Two bar magnets, 3 mm across and 22 mm long, steer the card of a liquid-filled compass, and this piece fixes them to it for good. They lie north to south, 6.6 mm either side of the axis and centred 4.2 mm below the card's bearing point; the card offers two legs ending 2.2 mm below the point, with studs of 1.3 mm (north) and 1.7 mm (south) 6.8 mm from the axis. The card tilts 32 degrees round a fixed post whose stem is 3.2 mm thick, its skirt leaves 18 mm of radius, the northern earth's field pulls the north end down and must be balanced, and the yearly number is 30,000.

The piece must not be magnetic and has to bend tightly without cracking, so it is 0.5 mm brass, stamped and bent in a progressive die.

Four clips, each 6 mm wide, curl 250 degrees round the magnets. They leave the die open and are crimped once the magnets lie in place. Tabs at the ends, with 0.05 mm of play, stop the magnets sliding, so nothing relies on glue in the liquid.

The middle has a 9.2 mm hole for the post. At 32 degrees of tilt its edge comes in to 2.4 mm from the axis, 0.8 mm clear of the stem; a 7 mm hole would strike it. The inner edges of the crimped clips come nearer, to within 0.2 mm of the stem. Stud holes of 1.4 and 1.8 mm let the plate go on only one way round.

A tongue reaches 14.2 mm south, against 10 mm on the north side. The extra 0.1 g, some 12 mm out, counters the pull on the north end.

CAD program (FreeCAD, mm):

```python
"""Magnet carrier. The die leaves the clips open; they are crimped round the magnets.

The origin lies on the card's axis at the plate's underside, 2.7 mm below the bearing point; +y is north, +z up.
"""

from math import cos, radians, sin

import FreeCAD as App
import Part
from FreeCAD import Vector

LEG_Y = 6.8
STAKES = ((LEG_Y, 1.3), (-LEG_Y, 1.7))
MAGNET_D, MAGNET_L, MAGNET_X = 3, 22, 6.6  # centred close under the point, their poles some 30 degrees off north and south
CARRIER_T = 0.5
CARRIER_L = 20
CARRIER_HOLE = 9.2
CLIP_Y, CLIP_W, CURL, TAB_W, TAB_L, TAB_GAP = 5.5, 6, 250, 2.9, 2, 0.05  # clips round the magnets, tabs at their ends
TONGUE_W, TONGUE_END = 5.8, 14.2  # brass on the south side balances the northern dip


def bent_strip(origin, out, start, r, angle, leg=0):
    """Side view of a finger of the carrier: flat out to start, bent down by angle round r, then straight on for leg."""

    def point(u, z):
        return origin + out * u + Vector(0, 0, z)

    def bend(radius, turn, along=0):
        a = radians(turn)
        return point(start + radius * sin(a) + along * cos(a), -r + radius * cos(a) - along * sin(a))

    outer = r + CARRIER_T
    flat = [point(start, 0), point(MAGNET_X - 1, 0), point(MAGNET_X - 1, CARRIER_T), point(start, CARRIER_T)]
    end = [bend(outer, angle), bend(r, angle)]
    if leg:
        end[1:1] = [bend(outer, angle, leg), bend(r, angle, leg)]
    edges = Part.makePolygon(flat).Edges
    edges.append(Part.Arc(flat[-1], bend(outer, angle / 2), end[0]).toShape())
    edges += Part.makePolygon(end).Edges
    edges.append(Part.Arc(end[-1], bend(r, angle / 2), flat[0]).toShape())
    return Part.Face(Part.Wire(edges))


clip = bent_strip(
    Vector(0, CLIP_Y - CLIP_W / 2, 0),
    Vector(1, 0, 0),
    MAGNET_X,
    MAGNET_D / 2,
    CURL,
).extrude(Vector(0, CLIP_W, 0))
tab = bent_strip(
    Vector(MAGNET_X - TAB_W, 0, 0),
    Vector(0, 1, 0),
    MAGNET_L / 2 + TAB_GAP - CARRIER_T,
    CARRIER_T,
    90,
    TAB_L,
).extrude(Vector(TAB_W, 0, 0))
fingers = [clip, tab]
for normal in (Vector(0, 1, 0), Vector(1, 0, 0)):
    fingers += [finger.mirror(Vector(0, 0, 0), normal) for finger in fingers]

carrier = Part.makeBox(2 * MAGNET_X, CARRIER_L, CARRIER_T, Vector(-MAGNET_X, -CARRIER_L / 2, 0))
carrier = carrier.fuse(Part.makeBox(TONGUE_W, TONGUE_END, CARRIER_T, Vector(-TONGUE_W / 2, -TONGUE_END, 0)))
carrier = carrier.cut(Part.makeCylinder(CARRIER_HOLE / 2, CARRIER_T))
for y, d in STAKES:
    carrier = carrier.cut(Part.makeCylinder(d / 2 + 0.05, CARRIER_T, Vector(0, y, 0)))

result = carrier.multiFuse(fingers).removeSplitter()
Part.show(result)
```
